An infrared line lamp inside a delivery robot flashes a flat sheet of light forward through a slot. The slot needs a pane that lets this light out and keeps fingers, dust and cleaning fluid in the corridor.
- The slot is 232 mm long and 42 mm high, with round ends, in a 3 mm ABS skin.
- Behind it the skin is flat for only 233.3 mm across, centred on the slot; there the wall ramps up at both ends. Above and below is plenty of room.
- People should not see the lamp.
- The pane is fixed from inside and never opened.
- Two slots per robot, 100 panes a year.

The pane must pass infrared and look dark, and dark acrylic made for this does both. It is flat, so I laser-cut it from 3 mm sheet.

The length is tight: the slot takes 232 mm and the flat behind it ends at 233.3. The pane is 233 mm long, and at the very ends it laps the wall by only 0.5 mm. So the hold has to come from elsewhere. I make it 62 mm high, which gives a bonding strip of 10 mm along the whole top and bottom. The slot's ends are round, so the pane's four corners also find wall to bond to. They have a 12 mm radius.

Bonding all round closes the joint against wiping fluid without screws or a frame. At the ends the lap is thin, so the adhesive bead must be continuous there.

The part in FreeCAD (millimetres):

```python
"""Slot window."""

import FreeCAD as App
import Part
from FreeCAD import Vector

PANE = 3
SLOT_L = 232
SLOT_H = 42


def rectangle(x0, x1, y0, y1, radius):
    """A face in XY with rounded corners."""
    k = radius * 0.5 ** 0.5
    # corner centre and the directions in which its arc starts and ends
    corners = [
        (Vector(x1 - radius, y0 + radius, 0), Vector(0, -radius, 0), Vector(k, -k, 0), Vector(radius, 0, 0)),
        (Vector(x1 - radius, y1 - radius, 0), Vector(radius, 0, 0), Vector(k, k, 0), Vector(0, radius, 0)),
        (Vector(x0 + radius, y1 - radius, 0), Vector(0, radius, 0), Vector(-k, k, 0), Vector(-radius, 0, 0)),
        (Vector(x0 + radius, y0 + radius, 0), Vector(-radius, 0, 0), Vector(-k, -k, 0), Vector(0, -radius, 0)),
    ]
    edges = []
    for i, (centre, start, middle, end) in enumerate(corners):
        next_centre, next_start = corners[(i + 1) % 4][:2]
        edges.append(Part.Arc(centre + start, centre + middle, centre + end).toShape())
        edges.append(Part.LineSegment(centre + end, next_centre + next_start).toShape())
    return Part.Face(Part.Wire(edges))


pane = rectangle(-SLOT_L / 2 - 0.5, SLOT_L / 2 + 0.5, -SLOT_H / 2 - 10, SLOT_H / 2 + 10, 12).extrude(Vector(0, 0, PANE))

result = pane
Part.show(result)
```
